Needed: the outer cover of a toy robot's gearmotor, 60,000 a year. It closes the gear space, bears the output and mounts the motor.

Datum: centre of the seam with the motor body, z toward the wheel.

- Body rim: 40.5 x 20 mm. Two lips on it, 6 wide and 1 high, have outer faces at x = ±19.15.
- Four ST2.2 screws arrive at (±17.2, ±7), tips at z = 7.5.
- Output axis at x = -9: gears at most 16.1 across, up to z = 11.4; its 5.92 journal runs in a bronze sleeve, 8 outside and 2 long. The wheel's boss starts at z = 14.8.
- A 2 mm pin at x = 1.5 ends at z = 12.5 and needs support. Gears on it: 16.6 across up to z = 6.5, 7.6 across up to 11.4.
- Motor pinion at x = 10.2, up to z = 2.6.
- Steel brackets, 7 wide, face z = 5 at x = ±25, tapped M3 at y = ±4.25.
- Wheel load: 35 N along y at z = 21.5 on the output axis.
- Grease inside.

A closed shell with bearing seats, in this number, is an ABS moulding. Walls are 1.25 mm with 0.7 degrees of draft. The roof stands at z = 13.5 over the output and steps down to 11 over the motor, where nothing reaches above the screws' tips.

The sleeve sits in a 7.92 mm seat from z = 11.5 to 13.5, under a lip with a 6.6 mm opening. Lip and gear hold it captive, so a light press is enough. A ring round it ends at z = 14.1, 0.7 mm short of the wheel. The pin enters a blind hole 1.2 mm deep.

Two lugs, 2 mm thick and 57 mm overall, lie on the brackets. The wheel's load acts 16.5 mm beyond them: 35 × 16.5 = 578 N mm, of which the nearer lug takes 68%. Over the 8.5 mm screw pitch that is 46 N. At 4.5 mm from the wall it gives about 30 MPa in half the lug's width, which ABS bears with a modest margin. Fillets of 0.6 mm ease both roots.

The model, in FreeCAD:

```python
"""Gear cover. Carries the output's bearing and the two mounting lugs.

Heights count from the back of the gearmotor: the seam, z = 0 in the brief, lies at DECK_TOP = 24.5.
"""

import math

import FreeCAD as App
import Part
from FreeCAD import Vector

SIDES = (1, -1)  # signs of x and y at the four corner screws
DRAFT = 0.7  # degrees, on all mouldings
WALL_FILLET, RIB_FILLET = 0.6, 0.4  # inside corners of the cases
LEAD_IN = 0.3
HOLE = 3.2  # clearance for M3
CASE_L, CASE_W, CASE_R, CASE_WALL = 41, 20.5, 1.6, 1.25
DECK_TOP = 24.5
LUG_Z, LUG_T, LUG_L = 29.5, 2, 57
LUG_SPAN, LUG_PITCH, LUG_PILOT = 50, 8.5, 2
ROOF_HIGH, ROOF_LOW = 38, 35.5
ROOF_STEP = (4, 9)  # where the roof falls from high to low
ROOF_BEVEL = 2.5
RING_D, RING_TOP = 10.5, 38.6
RING_STEP_D, RING_STEP_H = 15, 0.3
CASE_SCREW_X, CASE_SCREW_Y = 17.2, 7
TAPPING_PILOT = 1.75
CORNER_BOSS = 2.1  # from the screw to the boss's inner faces
STAGES = ((0.3, 10, 48), (0.5, 11, 31), (0.5, 10, 32), (0.6, 10, 25))  # module, pinion, wheel
CENTRES = STAGES[1][0] * (STAGES[1][1] + STAGES[1][2]) / 2
OUTPUT_X = -9
MIDDLE_X = OUTPUT_X + CENTRES
FIRST_LEVEL, FACE_WIDTHS, WHEEL_GAP = 24.1, (1.3, 1.3, 2.9, 4.2), 0.7  # the gap is more than end float and rocking together
LEVELS = [(low, low + width) for k, width in enumerate(FACE_WIDTHS) for low in [FIRST_LEVEL + sum(FACE_WIDTHS[:k]) + k * WHEEL_GAP]]  # the faces of each stage's wheel
END_FLOAT = 0.1
PIN_D = 2
PIN_L = 20
PIN_END_PLAY = 0.2
PIN_GUIDE = 2.02
PIN_Z = {OUTPUT_X: 16.3, MIDDLE_X: 17}
PIN_BOSS_D = 4.4
BUSH_L = 2
BUSH_SEAT = 7.92
BUSH_LIP_D = 6.6
THRUST_Z = LEVELS[-1][1] + END_FLOAT  # the cover's bosses end here


def lean(height, draft=DRAFT):
    """What the draft takes off a wall over that height."""
    return height * math.tan(math.radians(draft))


def rounded_rectangle(centre, length, width, radius):
    """A level wire round the centre; radius 0 leaves the corners sharp."""
    x, y = length / 2 - radius, width / 2 - radius
    corners = [centre + Vector(sx * x, sy * y, 0) for sx, sy in ((1, 1), (-1, 1), (-1, -1), (1, -1))]
    if radius == 0:
        return Part.makePolygon(corners + corners[:1])
    arcs = [Part.makeCircle(radius, corner, Vector(0, 0, 1), 90 * k, 90 * k + 90) for k, corner in enumerate(corners)]
    edges = []
    for k, arc in enumerate(arcs):
        following = arcs[(k + 1) % 4]
        edges += [arc, Part.makeLine(arc.Vertexes[-1].Point, following.Vertexes[0].Point)]
    return Part.Wire(edges)


def drafted_block(centre, length, width, radius, height):
    """A block that narrows by the draft from its centre's level; a negative height goes down."""
    inset = lean(abs(height))
    start = rounded_rectangle(centre, length, width, radius)
    end = rounded_rectangle(centre + Vector(0, 0, height), length - 2 * inset, width - 2 * inset, max(radius - inset, 0))
    return Part.makeLoft([start, end], True, True)


def new_edges_above(shape, body, tool, z):
    """The edges of the shape in which the tool meets the body, above that height."""
    surfaces = [Part.Compound(body.Faces), Part.Compound(tool.Faces)]
    edges = []
    for edge in shape.Edges:
        middle = edge.valueAt((edge.FirstParameter + edge.LastParameter) / 2)
        if middle.z > z + 0.01 and all(s.distToShape(Part.Vertex(middle))[0] < 0.001 for s in surfaces):
            edges.append(edge)
    return edges


def lug_roots(wall, z, way):
    """The fillets between two opposite walls and their lugs' faces at z; way: 1 above the lugs, -1 below."""
    y = CASE_R - CASE_W / 2
    roots = []
    for side in SIDES:
        # the arc runs from the lug's face to where it meets the leaning wall
        start, middle, end = [
            Vector(side * (wall + WALL_FILLET * (1 - math.cos(angle))), y, z + way * WALL_FILLET * (1 - math.sin(angle)))
            for angle in (math.pi / 2, math.pi / 4, math.radians(2 * DRAFT))
        ]
        inner = side * (wall - WALL_FILLET)
        back = Part.makePolygon([end, Vector(inner, y, end.z), Vector(inner, y, z), start])
        section = Part.Face(Part.Wire([Part.Arc(start, middle, end).toShape()] + back.Edges))
        roots.append(section.extrude(Vector(0, CASE_W - 2 * CASE_R, 0)))
    return roots


CASE_SCREWS = [(sx * CASE_SCREW_X, sy * CASE_SCREW_Y) for sx in SIDES for sy in SIDES]
ROOM_L, ROOM_W = CASE_L - 2 * CASE_WALL, CASE_W - 2 * CASE_WALL


def corner_bosses(z, boss, height):
    """A screw boss in each corner of the case."""
    return Part.Compound([
        drafted_block(Vector(x + math.copysign(boss, x), y + math.copysign(boss, y), z), 4 * boss, 4 * boss, boss, height)
        for x, y in CASE_SCREWS
    ])


def roof_profile(inset=0.0):
    """The cover from the side: high over the output, low over the motor."""
    end, slide = CASE_L / 2 + 1, inset * 0.4
    high, low = ROOF_HIGH - inset, ROOF_LOW - inset
    points = [
        (-end, DECK_TOP), (end, DECK_TOP), (end, low - ROOF_BEVEL - 1 - slide), (end - ROOF_BEVEL - 1 - slide, low), (ROOF_STEP[1] - slide / 2, low),
        (ROOF_STEP[0] - slide / 2, high), (-end + ROOF_BEVEL + 1 + slide, high), (-end, high - ROOF_BEVEL - 1 - slide),
    ]
    return Part.Face(Part.makePolygon([Vector(x, -CASE_W, z) for x, z in points + points[:1]]))


ACROSS = Vector(0, 2 * CASE_W, 0)

room = drafted_block(Vector(0, 0, DECK_TOP), ROOM_L, ROOM_W, 0, ROOF_HIGH - DECK_TOP)
room = room.common(roof_profile(CASE_WALL).extrude(ACROSS))
room = room.makeFillet(WALL_FILLET, [e for e in room.Edges if LUG_Z < e.CenterOfMass.z < ROOF_HIGH])
bosses = corner_bosses(ROOF_HIGH, CORNER_BOSS, DECK_TOP - ROOF_HIGH)
bossed = room.cut(bosses.Solids)
room = bossed.makeFillet(RIB_FILLET, new_edges_above(bossed, room, bosses, DECK_TOP))

cover = drafted_block(Vector(0, 0, LUG_Z), CASE_L, CASE_W, CASE_R, ROOF_HIGH + 1 - LUG_Z)
cover = cover.fuse(drafted_block(Vector(0, 0, LUG_Z), CASE_L, CASE_W, CASE_R, DECK_TOP - LUG_Z))
cover = cover.common(roof_profile().extrude(ACROSS))
cover = cover.fuse(drafted_block(Vector(0, 0, LUG_Z), LUG_L, CASE_W, CASE_R, LUG_T)).removeSplitter()
cover = cover.multiFuse(
    lug_roots(CASE_L / 2 - lean(LUG_T + WALL_FILLET), LUG_Z + LUG_T, 1)
    + lug_roots(CASE_L / 2 - lean(WALL_FILLET), LUG_Z, -1)
).removeSplitter()
cover = cover.cut(room)

# bosses for the output's bearing and the middle pin
boss_h = ROOF_HIGH - 0.5 - THRUST_Z
cover = cover.multiFuse([
    Part.makeCone(radius - lean(boss_h), radius, boss_h, Vector(x, 0, THRUST_Z))
    for x, radius in ((OUTPUT_X, RING_D / 2 - 0.1), (MIDDLE_X, PIN_BOSS_D / 2))
]).removeSplitter()
bearing_root = [
    e for e in cover.Edges
    if abs(e.CenterOfMass.z - (ROOF_HIGH - CASE_WALL)) < 0.01 and abs(e.Length - 2 * math.pi * (RING_D / 2 - 0.1)) < 0.2
]
cover = cover.makeFillet(RIB_FILLET, bearing_root)  # round the bearing's boss
cover = cover.multiFuse([
    Part.makeCylinder(RING_STEP_D / 2, RING_STEP_H, Vector(OUTPUT_X, 0, ROOF_HIGH)),
    Part.makeCylinder(RING_D / 2, RING_TOP - ROOF_HIGH, Vector(OUTPUT_X, 0, ROOF_HIGH)),
]).removeSplitter()

# seat of the bush, which is captive between a lip and the gear
seat = Vector(OUTPUT_X, 0, THRUST_Z)
cover = cover.cut(Part.makeCylinder(BUSH_LIP_D / 2, RING_TOP - THRUST_Z, seat))
cover = cover.cut(Part.makeCylinder(BUSH_SEAT / 2, BUSH_L, seat))
cover = cover.cut(Part.makeCone(BUSH_SEAT / 2 + LEAD_IN, BUSH_SEAT / 2, LEAD_IN, seat))

guide = Vector(MIDDLE_X, 0, THRUST_Z)
cover = cover.cut(Part.makeCylinder(PIN_GUIDE / 2, PIN_Z[MIDDLE_X] + PIN_L + PIN_END_PLAY - THRUST_Z, guide))
cover = cover.cut(Part.makeCone(PIN_D / 2 + LEAD_IN, PIN_D / 2, LEAD_IN, guide))

holes = []
for x, y in CASE_SCREWS:  # pilot holes, cored up to the roof
    depth = (ROOF_HIGH if x < 0 else ROOF_LOW) - CASE_WALL - LEAD_IN - DECK_TOP
    holes.append(Part.makeCone(TAPPING_PILOT / 2 + 0.03, TAPPING_PILOT / 2 + 0.03 - lean(depth), depth, Vector(x, y, DECK_TOP)))
for side in SIDES:
    x = side * LUG_SPAN / 2
    for y in (-LUG_PITCH / 2, LUG_PITCH / 2):
        holes.append(Part.makeCylinder(HOLE / 2, LUG_T, Vector(x, y, LUG_Z)))
    holes.append(Part.makeCylinder(LUG_PILOT / 2, LUG_T, Vector(x, 0, LUG_Z)))
cover = cover.cut(holes)

result = cover
Part.show(result)
```
